Design the body from which the eight tubes of a garden wind chime hang. Take its vertical axis and its underside as datums. Eight 1.5 mm cords pass up through it, 45° apart on a 110 mm circle, and end above in 4 mm knots. Each lower mouth takes a pressed-in eyelet with a 10.5 mm flange and a knurled shank, 5.1 mm across (about 5.4 mm over the knurl's crests) and 6 mm long. Four staples of 1.6 mm wire, legs 4.8 mm apart, go 12.8 mm into the top, on the same circle, 18° each side of two opposite cords. They carry up to 23 N together. A striker's cord swings 7° through the middle, from a pivot about 54 mm above the underside. Limits are 160 mm across and 130 g. It stays outdoors, must hold no water and should look red-brown. Yearly need: 20,000.

Staples and knurled shanks need something to bite into, and the weight limit is tight, so this is a ring of acacia, routed from planed board, stained and varnished. Its 155 cm³ weighs about 108 g; a solid disc would weigh twice that.

- **Bore, 97 mm:** its 1 mm edge round ends at a radius of 49.5 mm, and the eyelet flanges reach in to 49.75 mm, so they just sit on flat wood. The striker's cord has ample room.
- **Thickness, 21 mm:** this leaves 8 mm of wood under the staples' points.
- **Cord holes, 2.5 mm:** a 5 mm countersink on top seats the knot and drains down the hole. Below is a 5 mm seat, 6.5 mm deep, whose conical end leads the cord into its hole.
- **Pilot holes, 1.2 mm × 9 mm:** they keep the staples from splitting the ring.
- **Rim, 139 mm across:** a shallow crown with 3 mm edge rounds, which a cutter reaches from the two faces.

The part in CadQuery (millimetres):

```python
"""Support ring."""

import cadquery as cq

TUBE_CIRCLE_R = 55
TUBES = {
    "A": (173, 63, -20),
    "B": (190, 66, 0),
    "C": (180, 64, 0),
    "D": (166, 67, -35),
    "E": (171, 51, 10),
    "F": (175, 48, -35),
    "G": (168, 52, -40),
    "H": (177, 55, 0),
}
SUPPORT_D = 139
SUPPORT_BORE = 97
SUPPORT_H = 21
SUPPORT_CROWN = 2
SUPPORT_EDGE_R = 3
SUPPORT_BORE_EDGE_R = 1
CORD_HOLE_D = 2.5
CORD_HOLE_SINK_D = 5  # the knot lies in this cone, which drains down the hole
EYELET_SEAT_D = 5
EYELET_SEAT_DEPTH = 6.5
EYELET_SEAT_POINT = 0.3 * EYELET_SEAT_D  # the drill's cone leads the cord's end into its hole
ANCHOR_ANGLE = 18  # each side of the front and the back
STAPLE_SPAN = 4.8
PILOT_D, PILOT_DEPTH = 1.2, 9  # so that the staple doesn't split the ring
STAPLE_R = STAPLE_SPAN / 2
ANCHORS = [
    cq.Location((0, 0, 0), (0, 0, 1), turn) * cq.Location((0, TUBE_CIRCLE_R, 0))
    for turn in (ANCHOR_ANGLE, 180 - ANCHOR_ANGLE, 180 + ANCHOR_ANGLE, -ANCHOR_ANGLE)
]
PILOTS = [(anchor * cq.Location((x, 0, 0))).toTuple()[0] for anchor in ANCHORS for x in (STAPLE_R, -STAPLE_R)]


def barrel_section(bore, d, h, crown, edge_r):
    """Half the section of a disc with a crowned rim and rounded edges: x is the radius, y the height."""
    return (
        cq.Sketch()
        .segment((d / 2 - crown, 0), (bore / 2, 0))
        .segment((bore / 2, h))
        .segment((d / 2 - crown, h))
        .arc((d / 2 - crown, h), (d / 2, h / 2), (d / 2 - crown, 0))
        .assemble()
        .vertices(">X")
        .fillet(edge_r)
        .reset()
    )


def support_section():
    section = barrel_section(SUPPORT_BORE, SUPPORT_D, SUPPORT_H, SUPPORT_CROWN, SUPPORT_EDGE_R)
    return section.vertices("<X").fillet(SUPPORT_BORE_EDGE_R).reset()


section = support_section()
support = cq.Workplane("XZ").placeSketch(section).revolve(360, (0, 0, 0), (0, 1, 0))

eyelet_seat = (
    cq.Workplane("XZ")
    .polyline([
        (0, 0),
        (EYELET_SEAT_D / 2, 0),
        (EYELET_SEAT_D / 2, EYELET_SEAT_DEPTH),
        (0, EYELET_SEAT_DEPTH + EYELET_SEAT_POINT),
    ])
    .close()
    .revolve(360, (0, 0, 0), (0, 1, 0))
    .val()
)
support = support.cut(
    cq.Workplane("XY")
    .polarArray(TUBE_CIRCLE_R, 0, 360, len(TUBES))
    .eachpoint(lambda loc: eyelet_seat.moved(loc))
)

support = (
    support.faces(">Z")
    .workplane(origin=(0, 0, SUPPORT_H))
    .polarArray(TUBE_CIRCLE_R, 0, 360, len(TUBES))
    .cskHole(CORD_HOLE_D, CORD_HOLE_SINK_D, 90)
    .faces(">Z")
    .workplane(origin=(0, 0, SUPPORT_H))
    .pushPoints(PILOTS)
    .hole(PILOT_D, PILOT_DEPTH)
)

result = support
```
